We need a soft layer between a drone's belly and the plate of a cargo release, so that the belly isn't scratched and the release doesn't creep when it is only strapped on.

Datum: centre of the plate's top face, which is flat over 65.2 mm in x and 66.2 mm in y. Screw holes 5.8 mm across open in that face at (±14.5, ±26.4) and (±26.4, ±26.4), and must stay clear for a screwdriver and spacers. When the release is screwed on, the spacers leave 1.5 mm between plate and belly, and the layer must still press on both. It has to stay on the plate when the release is taken off. It sees showers and 60 °C in a parked vehicle. Quantity: 150 a year.

A strip that stops short of both rows of holes needs no holes of its own. The rows' edges lie 26.4 − 2.9 = 23.5 mm from the centre. A pad 47 mm wide would leave no margin for cutting it and sticking it on by hand: if it sat 0.5 mm off, it would cover the edges of one row's holes by as much. So the pad is 45 mm wide, which leaves 1 mm on each side. Lengthwise it takes 65 of the face's 65.2 mm.

The material is closed-cell silicone foam, which takes up little water, with its own adhesive on the plate's side. The sheet is bought with that adhesive on it, since ordinary double-sided tape holds poorly on silicone. At 2 mm thick it is squeezed by a quarter in the 1.5 mm gap, while the spacers carry the screws' clamping force. EVA foam that is held squeezed at 60 °C takes a lasting set and can lose most of that 0.5 mm, so it can't be relied on to keep pressing on the belly. Silicone foam takes far less set at that heat.

Laser cutting from sheet needs no die, which suits 150 a year. The corners have a 0.5 mm radius.

CAD program (OpenSCAD, mm):

```openscad
// Pad.

$fn = 96;

pad_x = 65;  // closed-cell silicone foam, 1 mm clear of the plate's holes on each side
pad_y = 45;
pad_t = 2;
pad_r = 0.5;

linear_extrude(pad_t)
    offset(r = pad_r)
        square([pad_x - 2 * pad_r, pad_y - 2 * pad_r], center = true);
```
